Front half of the body cover of a tracked mower.

- Datum: ground, middle plane, and the joint with the rear cover (x = 0, forward positive).
- At the joint both run flush: 225 mm half width at 112 mm height, walls leaning in 3°, crown at 327 mm. The rear cover comes off alone. A rubber strip, 24 mm wide and 2 mm thick, is stuck half under this part's rear edge and leads rain from the 2 mm gap between the covers down both sides.
- Inside: lift levers reach 284 mm high near the middle, up to x = 215.
- Ahead: a lift cover starts at x = 253, its roof 305 mm high inside. It swings back over this part to x = 206, at 319 mm, and must leave no gap that rain can fall straight into.
- Each side: 20 mm bosses at x = 8, height 203, and x = 138, height 179. M5 nuts at x = 55 and 103, height 185. Frame plates 226 mm from the middle.
- A 16 mm panel socket at x = 43, 70 mm to the right, must not stand in water.
- Sun, rain, clippings. 200 a year.

At 200 a year a large shell suits vacuum forming, and ASA stands up to sun. The wall is 2.5 mm. The 3° lean serves as draft, and a 52 mm shoulder radius lets the sheet stretch evenly. The rear cover can come off the same tool, which makes the joint flush.

The roof falls towards the front, so the lift cover can swing back over it. The cowl runs on to x = 261, 8 mm past the lift cover's edge, so rain can't fall straight in between them when the lift is down.

The side walls are routed away round the bosses, since the shell has to drop over them from above. Between them a tongue stays down to 174 mm height and carries two screws a side. Their holes are 6.6 mm for M5, which allows for forming tolerance and the plastic's expansion.

The socket sits on a formed boss 36 mm across with a flat top at 331 mm, above the roof round it, so rain runs off. It has a 16.2 mm hole.

The part in CadQuery (millimetres):

```python
"""Cowl. The joint with the rear cover, x = 0 in the brief, lies at x = 207 here."""

import math
import cadquery as cq

CLEAR = {3: 3.4, 4: 4.5, 5: 5.5, 6: 6.6, 8: 9, 10: 11, 12: 13.5}
WALL = 2.5  # of the formed covers
COWL_REAR, COWL_NOSE, COWL_FRONT, COWL_HALF, COWL_RIM = -249, 490, 468, 225, 112
COWL_CORNER, COWL_SHOULDER, COWL_DRAFT = 88, 52, 3
COWL_ROOF = ((-265, 314), (-120, 324), (103, 330), (290, 323), (400, 303), (505, 258))  # x, crown
COWL_FALL = 26  # fall from crown to shoulder
ARCH_LOW, ARCH_TOP = 100, 222
COWL_ARCH = ((242, ARCH_TOP), (246, 174), (326, 174), (329, 198), (363, 198), (368, ARCH_LOW))  # leaves a tongue for the screws
ARCH_R = 8
COWL_SEAM_X = 207
COWL_TAB_XS = (262, 310)
COWL_TAB_Z = 185
HARNESS_AT = (250, -70)
HARNESS_BOSS_D = 36
HARNESS_Z = 331
SEAM = 2
CONNECTORS = {  # IEC 61076-2, by the plug's thread: panel thread, its pitch, flange and its thickness, tail, face, insert, thread's depth, nut and its thickness
    8: (10, 0.75, 13, 2, 7, 8, 5.4, 7, 12, 2.5),
    12: (16, 1.5, 20, 3, 9, 10, 8.4, 9, 19, 3),
}
FRAME_SOCKET_HOLE = CONNECTORS[12][0] + 0.2


def under_roof(inset):
    """All that lies under the roof, lofted through its sections."""
    ys = [-240, -120, 0, 120, 240]
    sections = []
    for x, crown in COWL_ROOF:
        top = [(y, crown - inset * 1.02 - COWL_FALL * (y / 215) ** 2) for y in ys]
        section = (
            cq.Workplane("YZ", origin=(x, 0, 0))
            .spline(top, parameters=ys)
            .lineTo(ys[-1], 0)
            .lineTo(ys[0], 0)
            .close()
        )
        sections.append(section.val())
    return cq.Workplane(obj=cq.Solid.makeLoft(sections))


def cowl_body(inset):
    """Battery cover and cowl as one solid, inset from the outer face, and running on 20 below the rim."""
    low = COWL_RIM - 20 - inset
    grow = (COWL_RIM - low) * math.tan(math.radians(COWL_DRAFT)) - inset
    plan = (
        cq.Sketch()
        .rect(COWL_NOSE - COWL_REAR + 2 * grow, 2 * (COWL_HALF + grow))
        .vertices()
        .fillet(COWL_CORNER + grow)
    )
    body = (
        cq.Workplane("XY", origin=((COWL_REAR + COWL_NOSE) / 2, 0, low))
        .placeSketch(plan)
        .extrude(350 - low, taper=COWL_DRAFT)
        .intersect(under_roof(inset))
    )
    # The rim of the roof: the edges that don't come down to the base
    body = (
        body.edges()
        .filter(lambda e: e.BoundingBox().zmin > low + 1)
        .fillet(COWL_SHOULDER - inset)
    )

    r = HARNESS_BOSS_D / 2 - inset * math.tan(math.radians(22.5))
    profile = (
        cq.Sketch()
        .polygon([(0, 0), (r, 0), (r + 25, -25), (0, -25), (0, 0)])
        .vertices(">>X[1]")
        .fillet(8 - inset)
    )
    boss = (
        cq.Workplane("XZ", origin=(*HARNESS_AT, HARNESS_Z - inset))
        .placeSketch(profile)
        .revolve(360, (0, 0, 0), (0, 1, 0))
    )
    return body.union(boss)


def cowl_side(side):
    """A drafted side wall, with its origin at the height of its screws; sketch x runs along x."""
    lean = math.radians(COWL_DRAFT)
    y = COWL_HALF - (COWL_TAB_Z - COWL_RIM) * math.tan(lean)
    return cq.Plane(
        origin=(0, side * y, COWL_TAB_Z),
        xDir=(1, 0, 0),
        normal=(0, side * math.cos(lean), math.sin(lean)),
    )


def cowl_arch():
    """Clears the drives and the foot bosses, and runs on past the seam."""
    x = COWL_SEAM_X - 14
    corners = [(x, ARCH_LOW), (x, ARCH_TOP), *COWL_ARCH]
    outline = (
        cq.Sketch()
        .polygon([*corners, corners[0]])
        .vertices("not <Y")
        .fillet(ARCH_R)
    )
    return cq.Workplane("XZ").placeSketch(outline).extrude(COWL_HALF + 10, both=True)


seam_x = COWL_SEAM_X + SEAM / 2
extent = (
    cq.Workplane("XY")
    .box(COWL_FRONT - seam_x, 600, 400 - COWL_RIM, centered=(False, True, False))
    .translate((seam_x, 0, COWL_RIM))
)
socket_hole = (
    cq.Workplane("XY", origin=(*HARNESS_AT, 300))
    .circle(FRAME_SOCKET_HOLE / 2)
    .extrude(40)
)

cowl = (
    cowl_body(0)
    .cut(cowl_body(WALL))
    .intersect(extent)
    .cut(cowl_arch())
    .cut(socket_hole)
)
for side in (-1, 1):
    tab_holes = (
        cq.Workplane(cowl_side(side))
        .workplane(offset=-8)
        .pushPoints([(x, 0) for x in COWL_TAB_XS])
        .circle(CLEAR[6] / 2)
        .extrude(12)
    )
    cowl = cowl.cut(tab_holes)

result = cowl
```
